- Task: pass a small gripper motor's torque from a clutch plate to a toothed lever.
- Datum: the shoulder that rests on the clutch plate, z = 0; teeth above it, key below.
- Lever: 20 teeth on the full circle, module 1.25, 20 degree pressure angle, unshifted. Its axis is 19.125 mm away and it lies from z = 1.7 to 4.2. It should turn half as far as this piece.
- Clutch plate: a slot 6.05 mm wide, 11 mm long and 2.5 mm deep.
- Runs on a 3.95 mm sleeve that ends at z = 9.5 under a 5 mm washer, and must stay free to turn.
- It reaches up into a 17 mm hole in the gripper's palm, where a ring gauge centres it.
- Torque: up to 0.24 N m, in both directions.
- Greased. 2,000 a year.

Half the lever's turn means ten teeth. Ten and twenty at module 1.25 want 18.75 mm between axes, and I have 19.125. The 0.375 mm is a profile shift of 0.3 module, which a ten-tooth gear needs anyway: unshifted, the hob would cut deep into the tooth roots.

The tips then measure 15.75 mm across and clear the palm's hole by 0.6 mm all round, room for the gauge.

I hob it from a turned blank in brass C360, nickel-plated. The tooth force is 38 N, about 40 MPa at the root over the lever's 2.5 mm.

The toothed part is 9.3 mm long, 0.2 mm short of the sleeve's end, so the washer clamps the sleeve and leaves the pinion free. Below it, the key is 8 mm round with two flats 6 mm apart and is 2.4 mm long. Beside the 4 mm bore that leaves 1 mm of wall at the flats.

CAD program (CadQuery, mm):

```python
"""Pinion."""

from math import acos, cos, degrees, pi, radians, sin, tan
import cadquery as cq

END_PLAY = 0.2
MODULE = 1.25
PINION_TEETH = 10
PINION_SHIFT = 0.3
BACKLASH = 0.1
PRESSURE_ANGLE = 20
PIVOT_D = 4
CLUTCH_T = 3.5
CLUTCH_HUB_L = 2.5
KEY_D = 8
KEY_AF = 6
KEY_L = 2.4
CLUTCH_SEAT = 5
CLUTCH_SLEEVE_L = 14
PINION_L = CLUTCH_SEAT + CLUTCH_SLEEVE_L - CLUTCH_HUB_L - 2 * CLUTCH_T - END_PLAY


def polar(r, angle):
    return r * cos(radians(angle)), r * sin(radians(angle))


def flank(teeth, shift=0):
    """Three points of an involute flank, from the base circle to the tip: (radius, degrees from the tooth's middle)."""
    pressure = radians(PRESSURE_ANGLE)
    pitch_r = MODULE * teeth / 2
    base_r, tip_r = pitch_r * cos(pressure), pitch_r + MODULE * (1 + shift)
    half = (MODULE * (pi / 2 + 2 * shift * tan(pressure)) - BACKLASH) / (2 * pitch_r) + tan(pressure) - pressure
    return [(r, degrees(half - tan(acos(base_r / r)) + acos(base_r / r))) for r in (base_r, (base_r + tip_r) / 2, tip_r)]


def root_radius(teeth, shift=0):
    return MODULE * (teeth / 2 - 1.25 + shift)


side, root = flank(PINION_TEETH, PINION_SHIFT), root_radius(PINION_TEETH, PINION_SHIFT)
(base_r, base_a), (mid_r, mid_a), (tip_r, tip_a) = side
step = 360 / PINION_TEETH

outline = cq.Workplane("XY").moveTo(*polar(root, -base_a))
for i in range(PINION_TEETH):
    tooth = i * step
    outline = (
        outline.lineTo(*polar(base_r, tooth - base_a))
        .threePointArc(polar(mid_r, tooth - mid_a), polar(tip_r, tooth - tip_a))
        .threePointArc(polar(tip_r, tooth), polar(tip_r, tooth + tip_a))
        .threePointArc(polar(mid_r, tooth + mid_a), polar(base_r, tooth + base_a))
        .lineTo(*polar(root, tooth + base_a))
        .threePointArc(polar(root, tooth + step / 2), polar(root, tooth + step - base_a))
    )

key = (
    cq.Workplane("XY")
    .circle(KEY_D / 2)
    .extrude(-KEY_L)
    .intersect(cq.Workplane("XY").box(KEY_D * 2, KEY_AF, KEY_L * 4))
)

pinion = (
    outline.close()
    .extrude(PINION_L)
    .union(key)
    .cut(cq.Workplane("XY", origin=(0, 0, -KEY_L - 1)).circle(PIVOT_D / 2).extrude(PINION_L + KEY_L + 2))
)

result = pinion
```
